A transport drone of 207 kg stands on two level skids, each joined to two legs by bonded fittings with 31.9 mm bores, 56 mm long and centred 270 mm either side of the skid's middle. Each skid meets the ground only through two pushed-on rubber sleeves of 31 mm bore, 56 mm long, centred 402 mm either side of the middle; each sleeve takes 510 N standing and three times that on landing, on wet and stony ground. The yearly need is 200.

The feet stand 132 mm outside the legs, so the skid bends: 3 x 510 N x 132 mm is about 200 N m. A 31.75 mm tube with a 1 mm wall has a section modulus of 720 mm³ and sees 280 MPa. 7075-T6 takes that with room to spare.

Plain tube is enough, sawn to length and anodised. It has 0.15 mm of play in the fittings' bores, which the adhesive fills, and it stretches the rubber sleeves by 0.75 mm so that they stay on. At 876 mm it ends 8 mm beyond each sleeve. I drill no holes, because bonding holds the fittings and a hole beside them would sit where the bending is greatest.

The part in CadQuery (millimetres):

```python
"""Skid, along z from one end at z = 0; its middle lies at z = 438."""

import cadquery as cq

LEG_D = 31.75
GEAR_WALL = 1
SKID_LEN = 876

outside = LEG_D
bore = LEG_D - 2 * GEAR_WALL
length = SKID_LEN

result = cq.Workplane("XY").circle(outside / 2).circle(bore / 2).extrude(length)
```
